Grippers bolt to this part at the end of a robot arm. The tool face is the datum, and depths run back from it.

Toward the tool it follows ISO 9409-1-50-4-M6: four M6 on a 50 mm circle at 45°, a 6 H7 pin hole on that circle at 0°, a 31.5 H7 recess and a 63 h8 pilot. Tool spigots enter the recess by up to 6 mm.

At 24 mm deep lies the joint's output face, 67.9 mm across, with eight M4 threads on a 22.5 circle, first at 22.5°, and a 4 mm dowel at radius 20, 0°, 3 mm proud. O-rings in it need a flat partner out to 65 mm. The joint's fixed ring, 88 mm outside, ends at 42 mm and must not be touched; its seal should be shielded from chips. Zero must be visible there, at 180°.

The tool weighs 10 kg, 100 mm ahead. Torque peaks at 70 N m. Coolant; 400 a year.

The joint's screws lie on a circle smaller than the tool recess, so I put their heads inside it. The recess is 11 mm deep: 4 for the heads and 7 free for the tool's spigot. That leaves a 13 mm web between recess and output face, flat at the back for the O-rings.

Eight M4 on 22.5 mm is a tight circle. At peak each must hold 70 / 0.01125 / 8 = 780 N by friction, about 5.2 kN of clamp at 0.15, which a class 12.9 screw can just give. The dowel stands behind them.

The output enters a 68 mm recess, 3.5 deep, which centres the flange before the dowel does. From there a skirt, 84 outside and 4 thick, runs back to 1 mm from the fixed ring and shields its seal. A notch in its edge marks zero.

I turn it from 7075, because tools are changed often and the M6 threads, 10 deep, must last. Anodising guards it against coolant. The nose has a 5 mm radius, as people work close to it.

The model, in CadQuery:

```python
"""Tool flange. Z = 0 is the drive's seat in the wrist and +Z runs toward the tool. The tool face lies at z = 78, and the brief's depths run back from there."""

import cadquery as cq

FLANGE_REACH = 152
J6_SEAM = 110
SEAM_GAP = 1
DOWEL_PLAY = 0.1
LEAD_IN = 0.5
EDGE = 0.3
DOWEL_PROUD = 3
PITCH = {2: 0.4, 2.5: 0.45, 3: 0.5, 4: 0.7, 5: 0.8, 6: 1, 8: 1.25, 12: 1.75}
TAP_DRILL = {2: 1.6, 2.5: 2.05, 3: 2.5, 4: 3.3, 5: 4.2, 6: 5, 8: 6.8, 12: 10.2}
CLEARANCE = {2: 2.4, 2.5: 2.9, 3: 3.4, 4: 4.5, 5: 5.5, 6: 6.6, 8: 9, 12: 13.5}
TOOL_CIRCLE, TOOL_SCREW, TOOL_PIN, TOOL_RECESS, TOOL_PILOT = 50, 6, 6, 31.5, 63
TOOL_RECESS_DEPTH, TOOL_PILOT_HEIGHT, TOOL_THREAD_DEPTH, TOOL_PIN_DEPTH = 11, 8, 10, 7  # 7 of the recess stay free over the screws
NOSE_D, NOSE_EDGE, NOSE_ROOM_D = 84, 5, 76
MARK_D = 3
MARK_LENGTH = 7

# The drive's output
boss_d, link_circle, link_screw, link_screws, dowel, dowel_circle = 68, 22.5, 4, 8, 4, 40
neck = 11

# Levels ahead of the seat
mouth = 36
face = mouth + 7 + neck
hub_room = face - LEAD_IN - DOWEL_PROUD  # the pilot centres the link before the dowel enters
TOOL_FACE = mouth + FLANGE_REACH - J6_SEAM
start, nose, floor = mouth + SEAM_GAP, TOOL_FACE - TOOL_PILOT_HEIGHT, TOOL_FACE - TOOL_RECESS_DEPTH

half_section = [
    (TOOL_PILOT / 2 - LEAD_IN, TOOL_FACE),
    (TOOL_PILOT / 2, TOOL_FACE - LEAD_IN),
    (TOOL_PILOT / 2, nose),
    (NOSE_D / 2, nose),
    (NOSE_D / 2, start + EDGE),
    (NOSE_D / 2 - EDGE, start),
    # The recess over the drive's output: room over its seal, and the pilot
    (NOSE_ROOM_D / 2 + EDGE, start),
    (NOSE_ROOM_D / 2, start + EDGE),
    (NOSE_ROOM_D / 2, hub_room),
    (boss_d / 2 + LEAD_IN, hub_room),
    (boss_d / 2, hub_room + LEAD_IN),
    (boss_d / 2, face),
    (0, face),
    # The recess in the tool face
    (0, floor),
    (TOOL_RECESS / 2, floor),
    (TOOL_RECESS / 2, TOOL_FACE - LEAD_IN),
    (TOOL_RECESS / 2 + LEAD_IN, TOOL_FACE),
]

flange = (
    cq.Workplane("XZ")
    .polyline(half_section)
    .close()
    .revolve(360, (0, 0), (0, 1))
    .edges("%CIRCLE")
    .edges(cq.selectors.RadiusNthSelector(-1))
    .edges(">Z")
    .fillet(NOSE_EDGE)
)

# Tool threads, with the tap drill three pitches deeper, and the tool's pin
flange = (
    flange.copyWorkplane(cq.Workplane("XY", origin=(0, 0, TOOL_FACE)))
    .polarArray(TOOL_CIRCLE / 2, 45, 360, 4)
    .hole(TAP_DRILL[TOOL_SCREW], TOOL_THREAD_DEPTH + 3 * PITCH[TOOL_SCREW])
    .polarArray(TOOL_CIRCLE / 2, 45, 360, 4)
    .cskHole(TOOL_SCREW, TOOL_SCREW + 2 * EDGE, 90, TOOL_THREAD_DEPTH)
    .pushPoints([(TOOL_CIRCLE / 2, 0)])
    .cskHole(TOOL_PIN, TOOL_PIN + 2 * LEAD_IN, 90, TOOL_PIN_DEPTH)
)

# Link screws and dowel
flange = (
    flange.copyWorkplane(cq.Workplane("XY", origin=(0, 0, face)))
    .polarArray(link_circle / 2, 180 / link_screws, 360, link_screws)
    .circle(CLEARANCE[link_screw] / 2)
    .cutBlind(floor - face)
    .pushPoints([(dowel_circle / 2, 0)])
    .circle((dowel + DOWEL_PLAY) / 2)
    .cutBlind(DOWEL_PROUD + 1)
)

# At zero, this notch meets one in the fixed link
flange = (
    flange.copyWorkplane(cq.Workplane("XY", origin=(0, 0, start)))
    .pushPoints([(-NOSE_D / 2, 0)])
    .circle(MARK_D / 2)
    .cutBlind(MARK_LENGTH)
)

result = flange
```
